- Closes the sloping underside of a welded console that carries a robot's overhanging beam.
- It is welded between two upright side plates whose inner faces are 186 mm apart. Their sloping edge starts 16 mm above the console's underside, rises 310 mm over 780 mm of length, and is 839 mm long.
- The console's top plate has its underside 339 mm above the same datum.
- The console takes up to 3 kN m of bending and 0.8 kN m of twist.
- Seams are laid from outside. Indoor use, painted with the console.
- 300 a year.

The twist decides that this side must be closed: two side plates joined only at the top would rack against each other. A flat plate does it, laser-cut from 7.94 mm S235, which welds readily to the sides.

It is 186 mm wide to fit between them and 650 mm long, so it stops short of both ends of the slope.

A window of 140 × 100 mm with 30 mm corners lies towards one end and takes out 0.8 kg. The plate is weakest there, with 86 mm of width left. If it carried all the bending over a depth of 210 mm, the force would be 3000 / 0.21 = 14 kN and the stress 14 300 / (86 × 7.94) = 21 MPa, which is low for this steel. The rounded corners keep the stress from peaking.

CAD program (CadQuery, mm):

```python
"""Base soffit, drawn flat. x runs up the slope from the plate's lower end, which lies 110 mm along the sides' sloping edge; z = 0 is the outer face, 10 mm inside that edge."""

import cadquery as cq

BASE_W = 202
BASE_T = 7.94
BASE_INSIDE = BASE_W - 2 * BASE_T
SOFFIT = (110, 760)
RIB_WINDOW = (100, 200)

length = SOFFIT[1] - SOFFIT[0]
windows = [(130, 140)]

web = cq.Workplane("XY").box(length, BASE_INSIDE, BASE_T, centered=(False, True, False))
for middle, size in windows:
    window = (
        cq.Workplane("XY")
        .center(middle, 0)
        .rect(size, RIB_WINDOW[0])
        .extrude(BASE_T)
        .edges("|Z")
        .fillet(30)
    )
    web = web.cut(window)

result = web
```
